Users look straight at this cover, which closes the front of a machine column while two arms move up and down through it. Heights count from the bench and widths from the centreline: the base ends at 64 mm, the column's top plate starts at 513 mm, side plates stand at ±93 mm, and two ribs behind offer M3 threads at ±88.5 mm, at heights of 133, 256 and 480 mm. The arms are 10 mm thick, centred at ±58 mm, and sweep from 178 to 492 mm; self-adhesive brush strips will be stuck behind the openings, the part carries no load beyond a leaning hand, and 200 a year are needed.

With no working load, a flat sheet is enough: 3 mm 6061-T6, cut by laser and anodised. That thickness takes the heads of M3 countersunk screws flush, with 1.3 mm of metal left under the cone.

The outline is 185.4 × 448.4 mm, which leaves an even 0.3 mm seam to base, top plate and side plates.

Each slot is 13 mm wide, so an arm has 1.5 mm on either side. That is narrow enough for brushes to close and wide enough for the column's assembly error. The slots run from 148 to 506 mm; their round ends begin at 154.5 and 499.5 mm, so the arms always stay in the straight part.

A 1 mm bevel on the front edge of the slots, cut on the mill after the laser, takes off the sharp edge where hands wipe the panel. Six screws hold it to the ribs.

CAD program (FreeCAD, mm):

```python
"""Column panel."""

import FreeCAD as App
import Part
from FreeCAD import Vector

BACK = Vector(0, 1, 0)


def both(size):
    return -size, size


def grid(firsts, seconds):
    return [(u, v) for u in firsts for v in seconds]


CLEARANCE = {2.5: 2.9, 3: 3.4, 4: 4.5, 5: 5.5, 6: 6.6}
COUNTERSINK = {3: 6.72}
SHELL_TOP = 64
INNER_X = 93
SEAM = 0.3
PANEL_T = 3
SLOT_X, SLOT_W, SLOT_BOTTOM, SLOT_BEVEL = 58, 13, 148, 1
SLOT_TOP = 506
PANEL_SCREWS = grid(both(88.5), (133, 256, 480))
COVER_X = INNER_X - SEAM
COLUMN_TOP = 513


def seats(way, level, points):
    """Places on a face across one axis, for holes or screws that go in along way."""
    axis = [abs(c) for c in way].index(1)
    turn = App.Rotation(Vector(0, 0, 1), way)
    return [App.Placement(Vector(*p[:axis], level, *p[axis:]), turn) for p in points]


def bored(shape, places, diameter, depth, lead_in=0):
    tools = []
    for place in places:
        hole = Part.makeCylinder(diameter / 2, depth)
        hole.Placement = place
        tools.append(hole)
        if lead_in:
            sink = Part.makeCone(diameter / 2 + lead_in, diameter / 2, lead_in)
            sink.Placement = place
            tools.append(sink)
    return shape.cut(tools)


def countersunk(shape, places, size, through):
    return bored(shape, places, CLEARANCE[size], through, (COUNTERSINK[size] - CLEARANCE[size]) / 2)


def slot(x):
    r = SLOT_W / 2
    low, high = SLOT_BOTTOM + r, SLOT_TOP - r
    a, b = Vector(x - r, 0, low), Vector(x + r, 0, low)
    c, d = Vector(x + r, 0, high), Vector(x - r, 0, high)
    wire = Part.Wire([
        Part.Arc(a, Vector(x, 0, SLOT_BOTTOM), b).toShape(),
        Part.LineSegment(b, c).toShape(),
        Part.Arc(c, Vector(x, 0, SLOT_TOP), d).toShape(),
        Part.LineSegment(d, a).toShape(),
    ])
    return Part.Face(wire).extrude(BACK * PANEL_T)


panel = Part.makeBox(
    2 * COVER_X, PANEL_T, COLUMN_TOP - SHELL_TOP - 2 * SEAM,
    Vector(-COVER_X, 0, SHELL_TOP + SEAM),
)
panel = panel.cut([slot(x) for x in both(SLOT_X)])

# rims of the slots on the front face
rims = [
    e for e in panel.Edges
    if abs(e.CenterOfMass.y) < 0.001 and abs(abs(e.CenterOfMass.x) - SLOT_X) < SLOT_W
]
panel = panel.makeChamfer(SLOT_BEVEL, rims)
panel = countersunk(panel, seats(BACK, 0, PANEL_SCREWS), 3, PANEL_T)

result = panel
Part.show(result)
```
